Small gearmotors in a robot hand each turn a lead screw that lies beside them. This gear sits on the motor's shaft.

- Shaft: 2.5 mm, with a flat 0.9 mm from its axis along the last 2.5 mm.
- Mating gear: stainless steel, 19 teeth, module 0.5, 20 degree pressure angle, 2.5 mm wide. Its axis is parallel, 10.75 mm away.
- Torque: 35 mN m in normal work and 70 mN m at the current limit, in both directions.
- Speed: up to 1,250 rpm, greased.
- It must stay on the shaft without a screw or clip, as there is no room beyond the shaft's end.
- 2,500 a year.

The centre distance fixes the teeth: 10.75 mm at module 0.5 makes 43 teeth in the pair, so this gear has 24. It is 2.5 mm wide, like its mate and the shaft's flat.

At the current limit a tooth carries 70 mN m / 6 mm = 12 N, or about 28 MPa at its root. Brass C360 takes that easily, cuts cleanly, and runs well against stainless. I turn the blank, broach the bore and hob the teeth, each tooth 0.03 mm thin for backlash.

The bore is 2.55 mm with its flat 0.92 mm from the axis. The flat carries the torque, and retaining compound in the small gap keeps the gear from creeping off. That needs no hub, screw or clip, so the gear is a plain disc with the same section all through.

The model, in CadQuery:

```python
"""Pinion."""

import math
import cadquery as cq

MODULE = 0.5
PINION_TEETH = 24
BACKLASH = 0.03
SHAFT_D = 2.5
SHAFT_FLAT = 0.9
GEAR_W = 2.5


def gear_outline(teeth, module=MODULE):
    """Involute teeth of 20 degrees with round roots, the first on +x."""
    pitch_r, angle = module * teeth / 2, math.radians(20)
    base, tip, root = pitch_r * math.cos(angle), pitch_r + module, pitch_r - 1.25 * module
    involute = lambda a: math.tan(a) - a
    half = lambda r: (math.pi * module / 2 - BACKLASH) / (2 * pitch_r) + involute(angle) - involute(math.acos(min(base / r, 1)))
    polar = lambda r, a: (r * math.cos(a), r * math.sin(a))
    low = pitch_r - module
    start, step = max(base, low), math.tau / teeth
    outline = cq.Workplane("XY").moveTo(*polar(low, -half(low)))
    for k in range(teeth):
        mid = k * step
        if low < start:
            outline = outline.lineTo(*polar(start, mid - half(start)))
        outline = (
            outline.threePointArc(polar(pitch_r, mid - half(pitch_r)), polar(tip, mid - half(tip)))
            .threePointArc(polar(tip, mid), polar(tip, mid + half(tip)))
            .threePointArc(polar(pitch_r, mid + half(pitch_r)), polar(start, mid + half(start)))
        )
        if low < start:
            outline = outline.lineTo(*polar(low, mid + half(low)))
        outline = outline.threePointArc(polar(root, mid + step / 2), polar(low, mid + step - half(low)))
    return outline.close()


def d_outline(d, flat):
    """A round with one flat on +x."""
    y = math.sqrt(d * d / 4 - flat * flat)
    return cq.Workplane("XY").moveTo(flat, y).threePointArc((-d / 2, 0), (flat, -y)).close()


PINION_BORE, PINION_FLAT = SHAFT_D + 0.05, SHAFT_FLAT + 0.02  # the flat drives, retaining compound holds it on

result = (
    gear_outline(PINION_TEETH)
    .extrude(GEAR_W)
    .cut(d_outline(PINION_BORE, PINION_FLAT).extrude(GEAR_W))
)
```
